A servo motor's brake holds the shaft by squeezing a disc between a fixed plate and a moving one. Design the disc.
- Squeeze 180 N. It must hold 1.5 N m even when friction has dropped to 0.24.
- Fixed plate: bore 40 mm, 2.9 thick; the disc must not stand out beyond its far side. The moving plate is flat, with an 18 mm bore.
- Three posts leave a circle of 50 mm free between them. Their length is ground to suit the disc, up to 5 mm thick.
- Hub: 16 straight teeth, 23.5 mm at the root and 27 at the tip, 2.8 and 1.6 mm wide there; chamfered at its end. The disc slides along it, and goes onto it with the fixed plate's side first.
- With the brake open it turns at 6000 rpm in a total gap of 0.12 mm.
- Quantity: 10,000 a year.

Torque comes from radius, so I take the outside close to its limit: 49 mm, half a millimetre from the posts. Both faces rub from 40 to 49 mm, at a mean radius of 22 mm. At friction 0.24 that gives 2 × 0.24 × 180 × 0.022 = 1.9 N m. Pressure is 180 / 629 = 0.29 N/mm².

The whole disc is friction lining, phenolic resin with fibre, pressed hot from a weighed charge. One material needs no bonded facings. Both faces are then turned flat and parallel, as the disc must run free in 0.12 mm; it finishes at 4 mm, and the posts are ground to its measured thickness.

Inside 40 mm, the face toward the moving plate is recessed by 0.5 mm, so it rubs on the same ring as the other.

Four millimetres is short for teeth in such a material. A collar, 33 mm across and 2.5 long, reaches into the fixed plate's bore and brings them to 6 mm. The teeth have 0.13 mm of play on each flank at the recessed face, which the mould's draft widens to 0.18 toward the collar's end, and flare over the first millimetre to find the hub.

CAD program (CadQuery, mm):

```python
"""Friction disc, finished. It rubs outside the fixed plate's bore (COUNTER_BORE) only; z = 0 is the face toward that plate. For the moulding, set stock to what is turned off each rubbing face."""

import math
import cadquery as cq

LEAD_IN = 0.5
FINE_DRAFT = 0.5
DISC_D, DISC_T, DISC_COLLAR_D, DISC_COLLAR_L, DISC_RECESS, DISC_DRAFT = 49, 4, 33, 2.5, 0.5, 1
COUNTER_BORE = 40
SPLINES = 16
SPLINE_ROOT = 23.5
SPLINE_TIP = 27
SPLINE_FOOT = 2.8
SPLINE_TOP = 1.6
SPLINE_PLAY = 0.1
SPLINE_LEAD = 1


def tan(degrees):
    return math.tan(math.radians(degrees))


def polar(r, degrees):
    return r * math.cos(math.radians(degrees)), r * math.sin(math.radians(degrees))


def section(*points):
    """A half section to revolve about z, from (diameter, z) corners."""
    return cq.Workplane("XZ").polyline([(d / 2, z) for d, z in points]).close()


def spline(play, z):
    """The outline of the brake hub's teeth."""
    root, tip, foot, top = SPLINE_ROOT / 2 + play, SPLINE_TIP / 2 + play, SPLINE_FOOT / 2 + play, SPLINE_TOP / 2 + play
    corners = ((root, -foot), (tip, -top), (tip, top), (root, foot))
    points = [polar(r, 360 * k / SPLINES + math.degrees(y / r)) for k in range(SPLINES) for r, y in corners]
    return cq.Wire.makePolygon([cq.Vector(x, y, z) for x, y in points], close=True)


stock = 0

deep, floor = DISC_T + DISC_COLLAR_L, DISC_T - DISC_RECESS
disc = section((0, -DISC_COLLAR_L), (DISC_COLLAR_D - 2 * DISC_COLLAR_L * tan(DISC_DRAFT), -DISC_COLLAR_L), (DISC_COLLAR_D, -stock), (DISC_D - 2 * DISC_T * tan(DISC_DRAFT), -stock),
               (DISC_D, DISC_T + stock), (COUNTER_BORE + 2 * stock, DISC_T + stock), (COUNTER_BORE - 2 * DISC_RECESS, floor), (0, floor)).revolve(360, (0, 0, 0), (0, 1, 0))
teeth = [(SPLINE_PLAY + LEAD_IN, -DISC_COLLAR_L), (SPLINE_PLAY + (deep - SPLINE_LEAD) * tan(FINE_DRAFT), SPLINE_LEAD - DISC_COLLAR_L), (SPLINE_PLAY, DISC_T)]
disc = disc.cut(cq.Workplane(obj=cq.Solid.makeLoft([spline(play, z) for play, z in teeth], True)))

result = disc
```
